- Steadies an upright plate that carries an overhanging washer head, by tying it to the machine's floor.
- Datum: where the upright's face meets the floor; x away from the upright, under the overhang.
- Upright: 8 thick, with M4 clearance holes 17 and 30 above the floor.
- Floor: 1.5 mm sheet, with M4 clearance holes at x 20, 100 and 180, screwed from below.
- A belt crosses at x 59 to 65, its underside 14.7 above the floor.
- To either side of the centre line, a motor stands 5.8 away and a plate 5.0 away.
- Load: 100 N up at the head's end, 188 from the upright, so 19 N m.
- One for each machine, 300 a year. Damp, with salt drips.

The moment must leave the upright through two screws and reach the floor over a long base. The end that meets the upright is 36 high. About its lower edge the upper screw takes 19,000 x 30 / (30² + 17²) = 480 N, which an M4 screw holds with 8 mm of its thread in aluminium.

From x 58.5 on, the brace is only 12 high and passes 2.7 under the belt. Even the full 19 N m at a foot thread, where half the width remains, would give 19,000 / (4 x 12² / 6) = 198 MPa, below the 276 MPa yield of 6061-T6. It runs on to x 190, so that the last screw has a lever of 180 mm.

It is milled from 8 mm flat bar, which fits between motor and plate, and anodised. The inner corner has a radius of 8.5, for strength and for a stout cutter. The threads in the foot are 8 deep, so that their drill stays inside the 12 mm height.

The part in FreeCAD (millimetres):

```python
"""Lift brace. Origin: the lower edge of the end that meets the upright; y is up, and x runs toward the upright, so the brief's x is negative here."""

import math
import FreeCAD as App
import Part
from FreeCAD import Vector

RIGHT = Vector(1, 0, 0)
FRONT = Vector(0, -1, 0)
UP = Vector(0, 0, 1)
DOWN = Vector(0, 0, -1)


def tan(degrees):
    return math.tan(math.radians(degrees))


PORT = 6.35  # 1/4-28 UNF fluid port
TAP_DRILL = {3: 2.5, 4: 3.3, 6: 5.0, PORT: 5.5}
DRILL_POINT = 118
RUN_OUT = 1.5
INSIDE_R = 8.5
THREAD_DEEP = {3: 6, 4: 10, PORT: 6}
PLATE_T = 8
BRACE_L = 190
BRACE_LOW = 12
BRACE_HIGH = 36
BRACE_KNEE = 50
BRACE_THREAD = 8
BRACE_FEET, BRACE_SCREWS = [-180, -100, -20], [17, 30]


def facing(point, way):
    """A place whose z axis points the given way."""
    return App.Placement(Vector(*point), App.Rotation(UP, way))


def drilled(d, depth):
    """A drilled hole down from z = 0, with its point."""
    hole = Part.makeCylinder(d / 2, depth, Vector(0, 0, 0), DOWN)
    point = Part.makeCone(d / 2, 0, d / 2 / tan(DRILL_POINT / 2), Vector(0, 0, -depth), DOWN)
    return hole.fuse(point)


def tapped(d, depth=None):
    """A blind tapped hole down from z = 0."""
    depth = depth or THREAD_DEEP[d]
    thread = Part.makeCylinder(d / 2, depth, Vector(0, 0, 0), DOWN)
    return thread.fuse(drilled(TAP_DRILL[d], depth + RUN_OUT)).removeSplitter()


# side outline, with the inside corner rounded
z = -PLATE_T / 2
arc_x, arc_y = -BRACE_KNEE - INSIDE_R, BRACE_LOW + INSIDE_R
arc_start = Vector(-BRACE_KNEE, arc_y, z)
arc_mid = Vector(arc_x + INSIDE_R * math.sqrt(0.5), arc_y - INSIDE_R * math.sqrt(0.5), z)
arc_end = Vector(arc_x, BRACE_LOW, z)
straight = Part.makePolygon([
    arc_end,
    Vector(-BRACE_L, BRACE_LOW, z),
    Vector(-BRACE_L, 0, z),
    Vector(0, 0, z),
    Vector(0, BRACE_HIGH, z),
    Vector(-BRACE_KNEE, BRACE_HIGH, z),
    arc_start,
])
corner = Part.Arc(arc_start, arc_mid, arc_end).toShape()
side = Part.Face(Part.Wire(straight.Edges + [corner]))
brace = side.extrude(Vector(0, 0, PLATE_T))

holes = [tapped(4, BRACE_THREAD).transformed(facing((x, 0, 0), FRONT).toMatrix()) for x in BRACE_FEET]
holes += [tapped(4).transformed(facing((0, y, 0), RIGHT).toMatrix()) for y in BRACE_SCREWS]
for hole in holes:
    brace = brace.cut(hole)

result = brace.removeSplitter()
Part.show(result)
```
